House a motor-driven iris that opens to 14 mm. Zero is the light's axis on the housing's back face, z along the light, y up.

- Eight blades, 0.1 thick, stacked at 0.15. They turn on 1.5 mm pins at radius 17; their tails reach radius 25.8.
- Above them, a gear ring 53 across and 2 thick. Its 1.5 mm pins, at radius 23, stand 2 below it and swing 5.3°. It must not rub on the blades; 0.1 of end float.
- Motor behind, at y -30.5: spigot 11, two M2 holes at x ±10.5. Its pinion is 10 across.
- Cover in front, with a register 54 across and 1.15 deep, and a spigot 39 across that the ring turns on. Three M2 screws hold it, at radius 30, at 90°, 222° and 318° from +x toward +y.
- A frame behind. Two sprung M3 shoulder screws draw the housing against it, at radius 30, at 55° and 125°. Two M4 screws from -x at y ±15 and a spring plunger from +x must shift the housing 0.75 any way. Room in x: -37.5 to 35.

Clean, dry, under 50 °C. 600 a year.

The depths follow from the stack. The blades lie on a floor at z 4.4 and need 1.2. The ring runs on lands at 5.75, just above them. With the ring's 2 and the cover's 1.15, a total of 9 leaves the 0.1 float.

The ring must rest on something other than blades. So the blade room is only 40 across, with eight bays for the tails, and the metal between the bays forms the lands. Pockets 5 across and 1.2 deep clear the swinging pins. The pivots are pressed 3.4 deep into the floor. The light hole is 15.

For centring, the round body, 66 across, has two flats at 45° on the screws' side. They are square to each other, so each screw shifts the housing along its own slant and the plunger returns it.

It is milled from 6061 plate. The bore for the cover's register, the pivot holes and the motor's bore are cut in one set-up, because the ring turns on the cover and that fixes the 30.5 gear distance.

The model, in FreeCAD:

```python
"""Iris housing. The centring screws bear on two flats that are square to each other, so that each shifts it aslant"""

import FreeCAD as App
import Part
from FreeCAD import Vector
from math import cos, radians, sin, sqrt

Z = Vector(0, 0, 1)
SIDES = (-1, 1)


def polar(r, angle, z=0):
    return Vector(r * cos(radians(angle)), r * sin(radians(angle)), z)


PRESS = 0.02
IRIS_D = 66
IRIS_T = 9
IRIS_FLOOR = 4.4
IRIS_BORE = 54
IRIS_PILOT_D = 11
BLADES = 8
PIVOT_R = 17
DRIVE_PIN_R = 23
APERTURE_D = 14
BLADE_PIN_SEAT = 1.5 - PRESS
BLADE_ANGLES = [k * 360 / BLADES for k in range(BLADES)]
IRIS_M = 0.5
IRIS_WHEEL = 104
IRIS_PINION = 18
IRIS_RING_Z = 5.8
IRIS_SWING = 5.3
RING_LAND_Z, BLADE_ROOM_D, TAIL_ROOM = IRIS_RING_Z - 0.05, 40, (14, 26.4, -3, 5.5)  # the ring runs on lands between the blades' tails
PIVOT_Z = 1
PIN_POCKET = (5, 1.2)
IRIS_MOTOR = Vector(0, -IRIS_M * (IRIS_WHEEL + IRIS_PINION) / 2, 0)
IRIS_MOTOR_SCREWS = [Vector(side * 10.5, IRIS_MOTOR.y, 0) for side in SIDES]
IRIS_COVER_SCREWS = [polar(30, a, IRIS_T) for a in (90, 222, 318)]
IRIS_CLAMP_SCREWS = [polar(30, a) for a in (55, 125)]  # for the shoulder screws that hold the housing on the frame


def upright(shape):
    """The edges of a shape that run along z."""
    return [e for e in shape.Edges if len(e.Vertexes) == 2 and e.BoundBox.ZLength > 1
            and e.BoundBox.XLength < 0.01 and e.BoundBox.YLength < 0.01]


def oblong(u0, u1, v0, v1, r, z, height):
    """A block with rounded upright edges."""
    box = Part.makeBox(u1 - u0, v1 - v0, height, Vector(u0, v0, z))
    return box.makeFillet(r, upright(box))


def disc(d, z0, z1):
    return Part.makeCylinder(d / 2, z1 - z0, Vector(0, 0, z0))


def bosses(places, along, d, length):
    return [Part.makeCylinder(d / 2, length, p, along) for p in places]


VEE_APEX, VEE_NOSE = -IRIS_D / sqrt(2), -35.5  # of the housing's two 45 degree flats
BLADE_PIVOTS = [polar(PIVOT_R, a, IRIS_FLOOR) for a in BLADE_ANGLES]
PIN_POCKETS = [polar(DRIVE_PIN_R, a + IRIS_SWING / 2, IRIS_FLOOR) for a in BLADE_ANGLES]


def blade_room():
    tail = oblong(*TAIL_ROOM, 2.2, IRIS_FLOOR, IRIS_T)
    tails = [tail.rotated(Vector(0, 0, 0), Z, a) for a in BLADE_ANGLES]
    return disc(BLADE_ROOM_D, IRIS_FLOOR, IRIS_FLOOR + IRIS_T).multiFuse(tails).removeSplitter()


vee_points = [
    Vector(0, 0, 0),
    polar(IRIS_D / 2, 135),
    Vector(VEE_NOSE, VEE_NOSE - VEE_APEX, 0),
    Vector(VEE_NOSE, VEE_APEX - VEE_NOSE, 0),
    polar(IRIS_D / 2, 225),
]
vee = Part.Face(Part.makePolygon(vee_points + vee_points[:1])).extrude(Z * IRIS_T)
motor_ear = oblong(-14, 14, IRIS_MOTOR.y - 9, 0, 3, 0, IRIS_T)

part = disc(IRIS_D, 0, IRIS_T).multiFuse([vee, motor_ear]).removeSplitter()
part = part.makeFillet(4.2, [e for e in upright(part)
                             if abs(abs(e.CenterOfMass.x) - 14) < 0.1 and e.CenterOfMass.y > -IRIS_D / 2])
part = part.cut(disc(IRIS_BORE, RING_LAND_Z, IRIS_T))
part = part.cut(blade_room())
part = part.cut(disc(APERTURE_D + 1, 0, IRIS_T))
part = part.cut(bosses([IRIS_MOTOR], Z, IRIS_PILOT_D, IRIS_T))
part = part.cut(bosses(BLADE_PIVOTS, -Z, BLADE_PIN_SEAT, IRIS_FLOOR - PIVOT_Z))
part = part.cut(bosses(PIN_POCKETS, -Z, *PIN_POCKET))
part = part.cut(bosses(IRIS_MOTOR_SCREWS, Z, 2, IRIS_T) + bosses(IRIS_COVER_SCREWS, -Z, 2, IRIS_T))
part = part.cut(bosses(IRIS_CLAMP_SCREWS, Z, 3, IRIS_T))

result = part.removeSplitter()
Part.show(result)
```
